This cap leads an encoder cable, 5.5 mm thick, out of a 10.2 mm window in a motor's flat side and along that side, and must keep pull and twist on the cable away from the six thin cores inside. Measured from the window's centre, with y along the cable, two M2 screws stand at (±8.2, 0), a 1 mm gasket is to be squeezed to 0.8, and the cable's axis lies 4.4 mm above the side. The cable comes with a hexagonal metal ferrule crimped on, 6.2 across flats, 6.9 across its rounded corners and 3 long from y = 0.95, and with a rubber bush 2.2 long from y = 5.55; splashes are expected, the space above is free to 20 mm, and 20,000 are made a year.

The cap is open toward the motor all along, even where the cable leaves, so two plain mould halves form it without a slide. That keeps the tool cheap, and the cable is laid in from below with its ferrule and bush in place. PA6-GF30 gives stiff edges for the gasket.

A rib from y = 4.1 to 5.1 stands between ferrule and bush. A pull on the cable draws the ferrule against it, so the cores stay slack. Two cheeks, about 6.5 mm apart at the ferrule's axis, face its 6.2 mm flats and stop it turning.

Beyond the rib, the end wall closes a pocket for the bush, which seals round the jacket. The hood has 1.4 mm walls and a round top 9.3 mm above the motor's side. Feet under the screw ears rest on the metal at 0.8 mm and set the gasket's squeeze.

The model, in build123d:

```python
"""Encoder elbow."""

from math import radians, tan
from build123d import *

OUTLET_GAP, MOULD_DRAFT, SHUT_OFF_DRAFT = 0.8, 1, 3.5
EAR_R, EAR_HOLE, SCALLOP_R = 2.7, 2.3, 2.4
SIGNAL_CABLE_D = 5.5
SIGNAL_EARS, SIGNAL_BASE_H = [(8.2, 0), (-8.2, 0)], 3
SIGNAL_R, SIGNAL_H, SIGNAL_L, SIGNAL_BASE_W, SIGNAL_WALL = 6, 9.3, 10, 13, 1.4
SIGNAL_CABLE_H, SIGNAL_RIB, SIGNAL_CHEEKS = 4.4, (4.1, 5.1), (1.8, 2.6)
FERRULE_AF = 6.2
ON_BASE = (Align.CENTER, Align.CENTER, Align.MIN)


def slope(angle, height):
    return height * tan(radians(angle))


def outline(corners, plane=Plane.XY):
    """A face through corners (x, y), or (x, y, radius) where the corner is rounded."""
    if sum(a[0] * b[1] - a[1] * b[0] for a, b in zip(corners, [*corners[1:], corners[0]])) < 0:
        corners = corners[::-1]
    radii = [corner[2] if len(corner) == 3 else 0 for corner in corners]
    with BuildSketch(plane) as sketch:
        with BuildLine():
            FilletPolyline(*[corner[:2] for corner in corners], radius=radii, close=True)
        make_face()
    return sketch.sketch


def ear(at, height):
    """A screw ear on the side of an elbow, with a foot that limits the gasket's squeeze."""
    x, y = at
    with BuildPart() as lug:
        with BuildSketch(Plane.XY.offset(OUTLET_GAP)):
            SlotCenterPoint((0.75 * x, y), (x, y), 2 * EAR_R)
        extrude(amount=height - OUTLET_GAP, taper=MOULD_DRAFT)
        with Locations((x, y, 0)):
            Cylinder(EAR_R - 0.5, OUTLET_GAP, align=ON_BASE)
    return lug.part


def arch(radius, top, plane, half=False):
    """A round-topped section that stands on the gasket."""
    foot = radius + slope(MOULD_DRAFT, top - radius - OUTLET_GAP)
    with BuildSketch(plane) as section:
        with BuildLine():
            Polyline((-radius, top - radius), (-foot, OUTLET_GAP), (foot, OUTLET_GAP), (radius, top - radius))
            ThreePointArc((radius, top - radius), (0, top), (-radius, top - radius))
        make_face()
        if half:
            split(bisect_by=Plane.YZ)
    return section.sketch


def cross_wall(start, end, draft=MOULD_DRAFT):
    """A wall across the encoder elbow, with draft on both faces."""
    lean = slope(draft, SIGNAL_H)
    with BuildPart() as wall:
        extrude(outline([(start, 0), (end, 0), (end + lean, SIGNAL_H), (start - lean, SIGNAL_H)], Plane.YZ), SIGNAL_BASE_W, both=True)
    return wall.part


def signal_dome(wall):
    """The encoder elbow's hood; with a wall, the chamber inside it."""
    with BuildPart() as dome:
        extrude(arch(SIGNAL_R - wall, SIGNAL_H - wall, Plane.XZ), SIGNAL_L, dir=(0, 1, 0))
        revolve(arch(SIGNAL_R - wall, SIGNAL_H - wall, Plane.XZ, half=True).rotate(Axis.Z, 180), revolution_arc=180)
        add(cross_wall(SIGNAL_L - wall, SIGNAL_L + 1, SHUT_OFF_DRAFT), mode=Mode.SUBTRACT)
    return dome.part


def signal_room():
    """The chamber, the rib between ferrule and bush, two cheeks that keep the ferrule from turning, and the cable's way."""
    way, flat = SIGNAL_CABLE_D / 2 + 0.05, FERRULE_AF / 2 + 0.05
    lean = slope(MOULD_DRAFT, SIGNAL_H)
    with BuildPart() as room:
        add(signal_dome(SIGNAL_WALL))
        add(cross_wall(*SIGNAL_RIB), mode=Mode.SUBTRACT)
        gap = extrude(outline([(-flat - lean, 0), (flat + lean, 0), (flat, SIGNAL_H), (-flat, SIGNAL_H)], Plane.XZ), SIGNAL_L, dir=(0, 1, 0), mode=Mode.PRIVATE)
        add(cross_wall(*SIGNAL_CHEEKS) - gap, mode=Mode.SUBTRACT)
        extrude(arch(way, SIGNAL_CABLE_H + way, Plane.XZ), 2 * SIGNAL_L, dir=(0, 1, 0))
    return room.part


def signal_plan():
    half = SIGNAL_BASE_W / 2
    return [(-half, -half, half - 0.1), (half, -half, half - 0.1), (half, SIGNAL_L, 1), (-half, SIGNAL_L, 1)]


with BuildPart() as elbow:
    extrude(outline(signal_plan(), Plane.XY.offset(OUTLET_GAP)), SIGNAL_BASE_H - OUTLET_GAP, taper=MOULD_DRAFT)
    add(cross_wall(SIGNAL_L, SIGNAL_L + 1, SHUT_OFF_DRAFT), mode=Mode.SUBTRACT)
    add(signal_dome(0))
    for at in SIGNAL_EARS:
        add(ear(at, SIGNAL_BASE_H))
    with Locations(*SIGNAL_EARS):
        Hole(EAR_HOLE / 2)
        with Locations((0, 0, SIGNAL_BASE_H)):
            Cone(SCALLOP_R, SCALLOP_R + 0.2, SIGNAL_H, align=ON_BASE, mode=Mode.SUBTRACT)
    Box(SIGNAL_BASE_W + 0.2, 2 * SIGNAL_L, OUTLET_GAP, align=ON_BASE, mode=Mode.SUBTRACT)
    add(signal_room(), mode=Mode.SUBTRACT)

result = elbow.part
```
